Each front wheel pod of a robot mower hangs and steers on one of these; two a year. The motor's 4 mm lead, in a sleeve 5.9 mm across, must pass right through, and it turns 90 degrees each way. Heights are above the lawn, on the steering axis.

- Pod: reamed hole 10.03 mm from z 162 up to a face at z 181. On that face, in a recess 41 mm wide, are four M4 threads on a 30 mm circle, at 45 degrees to the wheel's axle.
- Beam: two 6000 bearings, 10 mm bore, at z 192 to 200 and 218 to 226. Their inner rings are 15.1 mm outside.
- Gear: 8 mm square hole from z 226 to 253, its sides along and across the wheel's axle; the gear is to be kept from rising.
- Cover: 9.5 mm hole, whose rim ends at z 261. The lead must leave above it.

Worst bending is 23.6 N m at the lower bearing; steering torque peaks at 4.1 N m. Expect dew and dirt.

The bearing fixes 10 mm outside and the lead needs 6 mm inside, so the material must make up for the thin section. At the lower bearing 23,600 / 85.5 = 276 MPa. I take 42CrMo4, which yields at about 650 MPa when quenched and tempered, turn it from bar and zinc plate it.

A cross pin would block the bore. Torque therefore enters by a flange, 39 mm across and 4 mm thick, whose four screws take about 70 N each, and leaves by a milled square. The square is 8.04 mm, a light press in the gear, and still leaves 1 mm of wall.

A 14.5 mm collar rises from the flange to z 192 and bears on the inner ring only. Above the square the tube drops to 7.9 mm, with a groove for an 8 mm circlip that holds the gear down. It ends at z 268, 7 mm above the cover. Both mouths of the bore are chamfered, so they don't cut the sleeve.

The part in build123d (millimetres):

```python
"""Swivel tube. The steering torque goes in by the flange and out by the square, so that the bore stays free for the motor lead."""

import math
from build123d import *

UP = (0, 0, 1)
DOWN = (0, 0, -1)
CUT = Mode.SUBTRACT
CLEAR = {3: 3.4, 4: 4.5, 5: 5.5, 6: 6.6, 8: 9.0}
CIRCLIPS = {8: (7.6, 10.6, 0.8), 17: (16.2, 20.8, 1)}  # DIN 471: groove, outside, thickness; the groove is 0.1 wider
GEAR_FACE = 15
BEAM_BOTTOM = 192
BEAM_TOP = 226
GEAR_Z = BEAM_TOP + 1
SWIVEL_D, SWIVEL_BORE, SWIVEL_BOTTOM, SWIVEL_TOP = 10, 6, 163, 268
SWIVEL_SQUARE = 8
SWIVEL_NECK = 7.9
FLANGE_D, FLANGE_Z, FLANGE_T, FLANGE_SCREWS = 39, 181, 4, 30  # the swivel tube's flange, and its screws' circle
SWIVEL_GEAR_HUB = (26, 11)
THRUST_D = 14.5


def at(point, up=UP, x=None):
    """A place whose z axis points along up."""
    return Location(Plane(origin=point, z_dir=up, x_dir=x))


def polar(r, count, start=0):
    return [(r * math.cos(math.radians(start + 360 * k / count)), r * math.sin(math.radians(start + 360 * k / count))) for k in range(count)]


def level(points, z):
    return [(x, y, z) for x, y in points]


def drill(points, out, d, depth, lead_in=0):
    """Holes from the points into a face that looks along out."""
    with Locations(*[at(p, out) for p in points]):
        Cylinder(d / 2, depth, align=(Align.CENTER, Align.CENTER, Align.MAX), mode=CUT)
        if lead_in:
            Cone(d / 2, d / 2 + lead_in, lead_in, align=(Align.CENTER, Align.CENTER, Align.MAX), mode=CUT)


def half_section(points):
    """The (radius, z) outline of a round piece."""
    with BuildSketch(Plane.XZ) as sketch:
        Polygon(*points, align=None)
    return sketch.sketch


EDGE = 0.5  # the lead-in on turned pieces
FLANGE_HOLES = polar(FLANGE_SCREWS / 2, 4, 45)
SQUARE_TOP, SQUARE_AF = GEAR_Z + GEAR_FACE + SWIVEL_GEAR_HUB[1], SWIVEL_SQUARE + 0.04
SWIVEL_GROOVE = (SQUARE_TOP, SQUARE_TOP + CIRCLIPS[8][2] + 0.1)

r, flange, collar, neck, groove = SWIVEL_D / 2, FLANGE_D / 2, THRUST_D / 2, SWIVEL_NECK / 2, CIRCLIPS[8][0] / 2
with BuildPart() as part:
    revolve(half_section([
        (0, SWIVEL_BOTTOM), (r - EDGE, SWIVEL_BOTTOM), (r, SWIVEL_BOTTOM + EDGE), (r, FLANGE_Z), (flange, FLANGE_Z), (flange, FLANGE_Z + FLANGE_T),
        (collar, FLANGE_Z + FLANGE_T), (collar, BEAM_BOTTOM), (r, BEAM_BOTTOM), (r, SQUARE_TOP - 2), (neck, SQUARE_TOP - 0.5), (neck, SWIVEL_GROOVE[0]),
        (groove, SWIVEL_GROOVE[0]), (groove, SWIVEL_GROOVE[1]), (neck, SWIVEL_GROOVE[1]), (neck, SWIVEL_TOP - 0.3), (neck - 0.3, SWIVEL_TOP), (0, SWIVEL_TOP)]), Axis.Z)
    with BuildSketch(Plane.XY.offset(BEAM_TOP)):
        Circle(collar)
        Rectangle(SQUARE_AF, SQUARE_AF, mode=CUT)
    extrude(amount=SQUARE_TOP - BEAM_TOP, mode=CUT)
    drill([(0, 0, SWIVEL_TOP)], UP, SWIVEL_BORE, SWIVEL_TOP - SWIVEL_BOTTOM, lead_in=0.3)
    drill([(0, 0, SWIVEL_BOTTOM)], DOWN, SWIVEL_BORE, EDGE, lead_in=EDGE)
    drill(level(FLANGE_HOLES, FLANGE_Z + FLANGE_T), UP, CLEAR[4], FLANGE_T)

result = part.part
```
